- Job: carry a loose glass dust plate in a shallow drawer, and let the user get hold of the plate.
- Datum: the panel that the drawer slides on.
- The drawer's sides have rebates with their roofs at 4 mm and 435 mm between their walls. The front rail's underside is at 4 mm too. The floor's top belongs at that height.
- The drawer's frame is 297 mm long. The back rail bridges the glass and gives the floor no support.
- Glass: 427 x 290 x 2 mm, 0.62 kg, its back edge 1 mm inside the drawer's back. It slides out backward with the drawer out of the box, held down by felt pads near its back corners.
- The floor must not rub on the panel below.
- Humidity 40 to 70%.
- 1,500 a year.

Only 4 mm of height is available, and some of it must stay free for sag. Plywood 3 mm thick leaves 1 mm underneath. I expect 0.6 to 0.9 mm of sag at the unsupported back edge, so this is tight and should be measured with the glass in place.

Plywood also keeps its size. Solid wood this wide would move by millimetres with the humidity, between glued edges.

The sheet is 434.4 x 296.4 mm, which leaves 0.3 mm all round inside the rebates and the frame's length. It is glued up against the sides' shoulders and the front rail.

At the middle of the back edge is a notch 30 mm wide and 40 mm deep with a round end. A fingertip reaches the glass from below there, with the thumb on top, and draws it out. The router cuts outline and notch from the sheet.

The model, in CadQuery:

```python
"""Drawer floor. z = 0 is its underside, 1 mm above the panel that the drawer slides on; +Y is toward the drawer's back."""

import cadquery as cq

WIDTH = 466
DEPTH = 320
WALL = 11
FIT = 0.3
PLY = 3
PLAY = 0.5
INNER_W, INNER_D = WIDTH - 2 * WALL, DEPTH - 2 * WALL
DRAWER_W = INNER_W - 2 * PLAY
DRAWER_D = INNER_D - 2 * PLAY
DRAWER_REBATE = 7
CROSS_L = DRAWER_W - 2 * (WALL - DRAWER_REBATE)
FLOOR_W, FLOOR_D = CROSS_L - 2 * FIT, DRAWER_D - 2 * FIT
PINCH_W, PINCH_L = 30, 40                   # finger notch in the floor, under the glass's back edge

floor = (
    cq.Workplane("XY")
    .rect(FLOOR_W, FLOOR_D)
    .extrude(PLY)
    .moveTo(0, FLOOR_D / 2)
    .slot2D(2 * PINCH_L, PINCH_W, 90)
    .cutBlind(PLY)
)

result = floor
```
